- Closes the open socket of a 250 g transformer bushing in transit and storage, and is thrown away at installation.
- It fits over a round plastic neck. From the mouth's flat face, the neck is 67.2 mm across, widens 1° a side and runs 19 mm to a flange. The mouth's outer edge is rounded at 3 mm.
- A steel clamp with a 72.1 mm bore is passed over the neck while the cover is still on.
- The bushing may stand on the cover or hang upside down; the cover must stay put.
- A gloved hand pulls it off along the axis with 60 N or less. The socket is otherwise airtight, so air must get past as the cover moves.
- 200,000 a year, no tools to fit.

The cover has to grip a smooth neck yet fit under a clamp with little room, so it is a thin, soft cup in LDPE, injection moulded.

The skirt is 1 mm thick and the floor 1.5 mm. Only a low bead touches the neck's side, 8 mm up from the mouth, where it is 0.7 mm tight on the diameter, a stretch of about 1%. The skirt itself stays clear, so the grip depends on one small feature that can be tuned in the mould. The bead strips off the core with about 2% stretch. A 3 mm gap in it vents the socket.

Four low grip ribs fade into the drafted skirt. Over them the cap measures 70.8 mm free and 71.5 mm stretched, which leaves 0.6 mm in the 72.1 mm clamp. That gap and the pull-off force are still to be tested.

CAD program (CadQuery, mm):

```python
"""Shipping cap, open end up.

Z = 0 is the underside of the floor. The neck's mouth rests on the floor at z = CAP_FLOOR, and neck_r counts from there.
"""

from math import radians, tan
import cadquery as cq

DRAFT, RIB_DRAFT = 1, 0.5
EDGE_R = 0.4
CORNER_R = 1
NECK_D = 67.2
CAP_D, CAP_H, CAP_TAPER = 69.8, 13, 1.5
GRIPS, GRIP_R, GRIP_PROUD = 4, 4, 0.4
CAP_FLOOR = 1.5
CAP_WALL = 1
BEAD_Z, BEAD_W, BEAD_LAND, BEAD_TIGHT, VENT_W = 9.5, 4, 1, 0.35, 3


def lean(height, angle=DRAFT):
    """How far a face at this angle to the axis moves over a height."""
    return height * tan(radians(angle))


def neck_r(z):
    return NECK_D / 2 + lean(z)


def skirt_r(z):
    return CAP_D / 2 + lean(z, CAP_TAPER)


def inside(z):
    return skirt_r(z) - CAP_WALL, z


crest_r = neck_r(BEAD_Z - CAP_FLOOR) - BEAD_TIGHT
# the bead grips the neck, and a gap in it lets the socket's air out
vent = (
    cq.Workplane("XY")
    .box(BEAD_W, VENT_W, 2 * CAP_H)
    .translate((crest_r, 0, 0))
    .rotate((0, 0, 0), (0, 0, 1), 180 / GRIPS)
)
bead = (
    cq.Workplane("XZ")
    .polyline([inside(BEAD_Z - BEAD_W / 2), inside(BEAD_Z + BEAD_W / 2),
               (crest_r, BEAD_Z + BEAD_LAND / 2), (crest_r, BEAD_Z - BEAD_LAND / 2)])
    .close()
    .revolve(360, (0, 0, 0), (0, 1, 0))
    .cut(vent)
)

cap = (
    cq.Workplane("XZ")
    .polyline([(0, 0), (skirt_r(0), 0), (skirt_r(CAP_H), CAP_H), (0, CAP_H)])
    .close()
    .revolve(360, (0, 0, 0), (0, 1, 0))
    .faces("<Z").edges().fillet(CORNER_R)
)
# low grip ribs that fade into the skirt
rib = cq.Solid.makeCone(GRIP_R, GRIP_R + lean(CAP_H, RIB_DRAFT), CAP_H)
ribs = (
    cq.Workplane("XY")
    .polarArray(CAP_D / 2 + GRIP_PROUD - GRIP_R, 180 / GRIPS, 360, GRIPS)
    .eachpoint(lambda loc: rib.moved(loc))
)
# hollow
hollow = (
    cq.Workplane("XZ")
    .polyline([(0, CAP_FLOOR), inside(CAP_FLOOR), inside(CAP_H), (0, CAP_H)])
    .close()
    .revolve(360, (0, 0, 0), (0, 1, 0))
    .faces("<Z").edges().fillet(EDGE_R)
)

result = cap.union(ribs).cut(hollow).union(bead)
```
